- Bottom of the battery box under a drone; 300 a year, used outdoors.
- Datum: drone centre, y to the back. The box is 156 mm wide and runs from y = -133.5 (door) to 114.5.
- Walls 1.5 mm thick stand on its edges. They are held by metal blocks with M3 threads at (±73.5, -124, -116, -72 and 52) and (±30 and ±38, 110).
- M3 studs for a 10 kg payload tray pass through into the same blocks at (±73.5, -80) and (±73.5, 60).
- Two battery packs, 7.5 kg together, rest on foam strips 20 mm wide at x = -56, 0 and 56. They press with about 75 N at rest and bring 3.8 J in a landing at 1 m/s.
- A strap 20 mm wide and 1.2 mm thick must be anchored in front of each pack, at x = ±44, y = -110.6.
- The packs need cooling air.

Only the packs load this sheet, because the tray's studs carry the payload straight into the blocks. A routed panel of 1.5 mm glass-epoxy laminate (G10 or FR4), 156 x 248 mm, carries the packs and adds little mass: about 93 g, which is 23 g more than in phenolic. Its glass blunts steel cutters and its dust is harmful, so it is routed with carbide under extraction.

Air enters through eight holes of 28 mm, in two rows at x = ±28. Each row lies between two foam strips, with 4 mm to spare on both sides, so the strips keep their full bearing.

For each strap I cut two slots of 24 x 3 mm and leave a bridge of 11 mm between them. The strap winds round the bridge and needs no fitting.

The blocks take twelve M3 screws from below; four more holes pass the studs. All are 3.2 mm.

The weak point is a hard landing with full packs. It sets the material: in phenolic laminate I would expect this thin floor to survive only about half of the brief's 1 m/s.

So I chose glass-epoxy, which does more at the same 1.5 mm and asks nothing of the neighbours. The energy that a sheet stores before it breaks goes with strength² / stiffness: about 100² / 7,000 = 1.4 MPa for phenolic and 350² / 18,000 = 6.8 MPa for glass-epoxy. That is 4.8 times the energy and 2.2 times the speed, or about 1.1 m/s. The margin is thin, so the drop test with full packs is still needed.

CAD program (CadQuery, mm):

```python
"""Box floor."""

from math import cos, radians, sin
import cadquery as cq

PANEL = 1.5  # glass-epoxy laminate, for hard landings with full packs
M3_CLEAR = 3.2
BOX_W = 156
BOX_FRONT = -133.5
BOX_BACK = 114.5
BOX_INSIDE = BOX_W / 2 - PANEL
BLOCK_W = 6
BLOCK_PITCH = 8
BACK_BLOCK_X = 34
DOOR_BLOCK_Y = -120  # the floor's first blocks, just inside the door
PACK_L = 215  # two six-cell packs, 70 wide and 120 high, slide in between the pads
PAD_T = 8
STRAP_X = 44
STRAP_T = 1.2
STRAP_BRIDGE = 11
STRAP_SLOT_L = 24
STRAP_SLOT_W = 3
STRAP_Y = BOX_BACK - PANEL - PAD_T - PACK_L - STRAP_T / 2
FLOOR_VENT, FLOOR_VENT_PITCH = 28, 56  # two rows of four, between the pads
FRONT_POST_Y, BACK_POST_Y = -80, 60


def turned(x, y, angle):
    return x * cos(radians(angle)) - y * sin(radians(angle)), x * sin(radians(angle)) + y * cos(radians(angle))


def block_places(side_ys):
    sides = [(side * (BOX_INSIDE - BLOCK_W / 2), y, -90 * side) for side in (1, -1) for y in side_ys]
    return sides + [(side * BACK_BLOCK_X, BOX_BACK - PANEL - BLOCK_W / 2, 0) for side in (1, -1)]


def block_screws(side_ys):
    return [(x + dx, y + dy) for x, y, a in block_places(side_ys) for dx, dy in (turned(s * BLOCK_PITCH / 2, 0, a) for s in (1, -1))]


TRAY_POSTS = [(side * (BOX_INSIDE - BLOCK_W / 2), y) for side in (1, -1) for y in (FRONT_POST_Y, BACK_POST_Y)]
FLOOR_BLOCKS_Y = (DOOR_BLOCK_Y, FRONT_POST_Y + BLOCK_PITCH / 2, BACK_POST_Y - BLOCK_PITCH / 2)
FLOOR_SCREWS = [(x, y) for x, y in block_screws(FLOOR_BLOCKS_Y) if round(y, 1) not in (FRONT_POST_Y, BACK_POST_Y)]


strap_slots = (
    cq.Workplane("XY", origin=(0, STRAP_Y - (STRAP_T + STRAP_BRIDGE) / 2, 0))
    .rarray(2 * STRAP_X, STRAP_BRIDGE + STRAP_SLOT_W, 2, 2)
    .slot2D(STRAP_SLOT_L, STRAP_SLOT_W)
    .extrude(PANEL)
)

floor = (
    cq.Workplane("XY")
    .center(0, (BOX_FRONT + BOX_BACK) / 2)
    .rect(BOX_W, BOX_BACK - BOX_FRONT)
    .extrude(PANEL)
    .faces(">Z")
    .workplane(origin=(0, 0, 0))
    .rarray(FLOOR_VENT_PITCH, FLOOR_VENT_PITCH, 2, 4)
    .hole(FLOOR_VENT)
    .cut(strap_slots)
    .faces(">Z")
    .workplane(origin=(0, 0, 0))
    .pushPoints(FLOOR_SCREWS + TRAY_POSTS)
    .hole(M3_CLEAR)
)

result = floor
```
